Inside a small quadcopter, a battery 34 mm wide, 70 long and 17 high slides in from the tail and needs a roof and side walls, which also have to carry the flight board. Heights count from the tops of four screw bosses at (±23.5, -10) and (±23.5, 40), with the tail toward +y. The battery's top is then at 11.9 mm and its ends at y = -16 and 54. The 50 mm square board has its underside at 19.3 mm and 2.2 mm holes at (±16.5, -17.5) and (±16.5, 25.5). A foam pad, 6 mm thick when free, presses the battery toward the tail with 1 N. Two 1.8 mm power leads, 2.8 mm apart about x = 6, need holding at y = 35. The battery gets warm. 50,000 a year.

One ABS moulding with 1.1 mm walls does both jobs. It is a box open below and toward the tail, 36.8 mm wide inside at its feet, with 1 mm above the battery. The roof's underside rises toward the tail and leads the battery in. The front wall stands 4.5 mm ahead of the battery, which squeezes the pad by about a quarter.

For cooling, the roof has three windows, 26 x 13.5 mm, and each side an arch 40 mm long at its foot. These also save mass, and all of them open along the mould's draw.

Four posts, 4.4 mm across, lift the board to 19.3 mm and take its screws in 1.6 mm holes. Four feet, 1 mm thick, sit on the bosses. Three small ribs on the roof leave gaps of 1.6 mm, which grip the 1.8 mm leads, so a pull on the battery doesn't reach their solder joints.

The part in CadQuery (millimetres):

```python
"""Battery cage."""

import cadquery as cq

WALL = 1.1
DRAFT = 0.6
PILOT_D = 1.6
CLEAR_D = 2.2
BOSS_D = 4.2
BATTERY_END = 54
BAY_HALF = 18.4
CAGE_Z, CAGE_H, CAGE_FRONT, CAGE_SCREWS = 92.2, 14, -21.7, [(23.5, -10), (23.5, 40)]
CAGE_WINDOW, CAGE_WINDOW_YS = (26, 13.5), (-9.5, 7, 23.5)
FOOT_T, CAGE_ARCH = 1, (-5, 35, 10.5)  # from y, to y, height
BOARD_Y = 4
BOARD_Z = 111.5
BOARD_SCREW = (16.5, 21.5)
BATTERY_PAD_X = 6
GRIP_Y = 35
GRIP_PITCH = 2.8
GRIP_GAP = 1.6


def both(points):
    """Each point, left and right of the centre line."""
    return [(side * x, y) for x, y in points for side in (1, -1)]


def level(z):
    """A horizontal workplane at height z."""
    return cq.Workplane("XY", origin=(0, 0, z))


def slab(x0, x1, y0, y1, z0, z1, draft=DRAFT):
    """A block with square corners; it has these sizes at z0, and narrows toward z1."""
    return (
        level(z0)
        .center((x0 + x1) / 2, (y0 + y1) / 2)
        .rect(x1 - x0, y1 - y0)
        .extrude(z1 - z0, taper=draft)
    )


BOARD_SCREWS = both([(BOARD_SCREW[0], side * BOARD_SCREW[1]) for side in (1, -1)])


def cage_body(inset=0):
    half = BAY_HALF + WALL - inset
    return slab(-half, half, CAGE_FRONT + inset, BATTERY_END - 1 + 3 * inset, -inset, CAGE_H - inset, 1)


def cage_arch():
    """Lets air past the battery's sides."""
    return slab(-BAY_HALF - 4, BAY_HALF + 4, *CAGE_ARCH[:2], -1, CAGE_ARCH[2], 5)


# roof and walls of the battery bay, which carry the flight board; its feet lie on z = 0
posts = [(x, y + BOARD_Y) for x, y in BOARD_SCREWS]

foot_outline = (
    cq.Sketch()
    .push(both([(x - 2.7, y) for x, y in CAGE_SCREWS]))
    .rect(11, 6)
    .reset()
    .vertices()
    .fillet(2.6)
)
feet = cq.Workplane("XY").placeSketch(foot_outline).extrude(FOOT_T, taper=DRAFT)

bosses = (
    level(CAGE_H - 0.5)
    .pushPoints(posts)
    .circle((BOSS_D + 0.2) / 2)
    .extrude(BOARD_Z - CAGE_Z - CAGE_H + 0.5, taper=1)
)

# grip the power leads
grips = (
    level(CAGE_H - 0.5)
    .pushPoints([(BATTERY_PAD_X + k * GRIP_PITCH, GRIP_Y) for k in (-1, 0, 1)])
    .rect(GRIP_PITCH - GRIP_GAP, 5)
    .extrude(3.5, taper=DRAFT)
)

# leads the battery under the roof
ramp = (
    cq.Workplane("YZ")
    .polyline([
        (BATTERY_END - 4, CAGE_H - WALL),
        (BATTERY_END, CAGE_H - WALL),
        (BATTERY_END, CAGE_H - WALL + 0.8),
    ])
    .close()
    .extrude(BAY_HALF - 0.4, both=True)
)

pilots = (
    level(CAGE_H - 0.2)
    .pushPoints(posts)
    .circle(PILOT_D / 2)
    .extrude(BOARD_Z - CAGE_Z + 1 - CAGE_H + 0.2)
)
screw_holes = level(-1).pushPoints(both(CAGE_SCREWS)).circle(CLEAR_D / 2).extrude(3)
windows = (
    level(CAGE_H - 2)
    .pushPoints([(0, y) for y in CAGE_WINDOW_YS])
    .rect(*CAGE_WINDOW)
    .extrude(3)
    .edges("|Z")
    .fillet(2)
)

cage = (
    cage_body()
    .union(feet)
    .union(bosses)
    .union(grips)
    .cut(cage_body(WALL))
    .cut(cage_arch())
    .cut(ramp)
    .cut(pilots)
    .cut(screw_holes)
    .cut(windows)
)

result = cage
```
